A bought air gripper moves two jaws that squeeze a carton, and this part joins one jaw to its rods. Datum is the centre of the gripper's body, seen from the end. The piston rod lies 20 mm to one side and 11 mm below; the guide rod lies 12.5 mm to the other side and 17 mm above. Both are 16 mm in diameter with an M8 thread in the end. The jaw's mounting block is 76.2 mm wide and 44.5 mm high, centred 51 mm below the datum on the side away from the gripper, with four M6 clearance holes at 50 x 24 mm. The jaw presses with 360 N, 190 mm below the datum. Forty are needed a year.

The squeeze acts far below the rods: 360 N x 190 mm is 68 N m, which would bend a single rod and let the jaw turn. Both rods therefore enter the finger. Each sits in a 16 mm socket 12 mm deep and is drawn in by an M8 screw through the remaining 7 mm floor.

The body is a plain block, 76.2 mm wide, 106 mm high and 19.05 mm thick, so stock flat bar gives two of its sizes. Through the lower socket, with 60 mm of width left, bending comes to about 18 N/mm². Four M6 threads go right through for the jaw. I choose 7075-T6 because these threads and the thin socket floors carry the load, and it is stronger there than 6061. The sockets are milled in one setting to keep the rods parallel. An M5 thread in the top edge completes it, and the part is anodised.

The part in FreeCAD (millimetres):

```python
"""Finger. Both rods sit in sockets, diagonally apart, and so take the jaw's moment.

Y points up and Z away from the gripper. The origin lies on the centre line of the gripper's body, in the face that the rods enter.
"""

import FreeCAD as App
import Part
from FreeCAD import Vector

HEAVY = 12.7
PITCH = {4: 0.7, 5: 0.8, 6: 1, 8: 1.25, 12: 1.75, 16: 2}  # ISO 261
TAP_DRILL = {4: 3.3, 5: 4.2, 6: 5, 8: 6.8, 12: 10.2, 16: 14}
CLEAR = {4: 4.5, 5: 5.5, 6: 6.6, 8: 9, 10: 11, 12: 14}  # ISO 273 medium, except M12, which has 13.5 there
MAST_Z = 1483
GRIPPER = (80, 124, 62)
GRIPPER_ROD = 16
ROD_SOCKET = 12
RODS = ((20, -11), (-12.5, 17))  # a jaw's piston rod and its toothed guide rod, from the body's middle
ROD_Z = MAST_Z - HEAVY - GRIPPER[2] / 2
FINGER_W, FINGER_T, FINGER_Z, FINGER_HOLE, JAW_SPACER, JAW_SCREWS = 76.2, 19.05, (1366, 1472), -29, (44.45, 28.575), (50, 24)
JAW_SCREW_Z = FINGER_Z[0] + JAW_SPACER[0] / 2
BACK = Vector(0, 1, 0)
UP = Vector(0, 0, 1)
DOWN = Vector(0, 0, -1)
BOTH = (-1, 1)


def grid(a, b, x=0, y=0):
    """The corners of a rectangle a by b about x, y."""
    return [(x + i * a / 2, y + j * b / 2) for i in BOTH for j in BOTH]


def level(spots, z):
    return [Vector(x, y, z) for x, y in spots]


def block(x0, x1, y0, y1, z0, z1):
    return Part.makeBox(x1 - x0, y1 - y0, z1 - z0, Vector(x0, y0, z0))


def drill(shape, d, depth, spots, face=UP):
    """Holes into the face that looks toward `face`."""
    for s in spots:
        shape = shape.cut(Part.makeCylinder(d / 2, depth, s, face * -1))
    return shape


def tap(shape, d, depth, spots, face=UP):
    """Blind threads, drilled three pitches deeper."""
    shape = drill(shape, d, depth, spots, face)
    return drill(shape, TAP_DRILL[d], depth + 3 * PITCH[d], spots, face)


p = block(-FINGER_W / 2, FINGER_W / 2, FINGER_Z[0] - ROD_Z, FINGER_Z[1] - ROD_Z, 0, FINGER_T)
p = drill(p, CLEAR[8], FINGER_T, level(RODS, 0), DOWN)
p = drill(p, GRIPPER_ROD, ROD_SOCKET, level(RODS, 0), DOWN)
p = drill(p, 6, FINGER_T, level(grid(*JAW_SCREWS, 0, JAW_SCREW_Z - ROD_Z), FINGER_T))
p = tap(p, 5, 10, [Vector(FINGER_HOLE, FINGER_Z[1] - ROD_Z, FINGER_T / 2)], BACK)

result = p
Part.show(result)
```
